- Bearing for a swivelling post at the tip of a finger lever. A rod clamped in the post pulls the lever.
- Lever: 3 mm aluminium, with a 5.5 mm hole, countersunk at 90° to 6.7 mm on its inner face. Datum: its outer face.
- Post: a pin of 3.96 mm under a body 8 mm across. The body needs at least 4 mm below the rod's axis.
- The rod's axis runs 14.6 mm above the datum and pulls or pushes with 48 N.
- The post turns back and forth through 55° at most. A retaining washer runs on the lever's inner face, which must stay flat.
- Open to rain and crumbs; no regular oiling.
- 100 a year.

The rod pulls well above the lever, so the pin wants to tip. A bearing only as long as the lever's 3 mm would see about 130 MPa at its edges. I raise a barrel 10 mm above the lever and let the 4 mm bore run on through it. With 13 mm of length the edge pressure falls to about 6 MPa, and the post still has 4.6 mm below the rod.

Phosphor bronze bears a steel pin with little care, and it is ductile enough to rivet. A 5.46 mm spigot passes through the lever, and its tail is spread into the countersink, flush for the washer. A mandrel keeps the bore round meanwhile.

At the lever's face the pull bends the spigot with 48 N × 14.6 mm = 0.70 N m. With the bore taken out, that is 62 MPa. The outside is 8 mm, like the post. It is nickel-plated against the weather; bore and tail stay bare.

CAD program (CadQuery, mm):

```python
"""Swivel barrel. As riveted, over a mandrel that keeps its bore: its tail fills the lever's countersink."""

import cadquery as cq

CRANK_T = 3
RUN = 0.04
SWIVEL_D = 8
SWIVEL_BARREL, SPIGOT_D, SPIGOT_SINK = 10, 5.5, 6.7  # the post turns in a bronze barrel, which is riveted into the lever
SWIVEL_PIN = 4


def turned(profile):
    """A round piece about Z, from the points (radius, z) of its half section."""
    return cq.Workplane("XZ").polyline(profile).close().revolve(360, (0, 0, 0), (0, 1, 0))


SPIGOT_R = (SPIGOT_D - RUN) / 2
BARREL_BODY = [(SWIVEL_PIN / 2, SWIVEL_BARREL), (SWIVEL_D / 2, SWIVEL_BARREL), (SWIVEL_D / 2, 0), (SPIGOT_R, 0)]

barrel = turned(BARREL_BODY + [(SPIGOT_R, SPIGOT_SINK / 2 - SPIGOT_R - CRANK_T), (SPIGOT_SINK / 2, -CRANK_T), (SWIVEL_PIN / 2, -CRANK_T)])

result = barrel
```
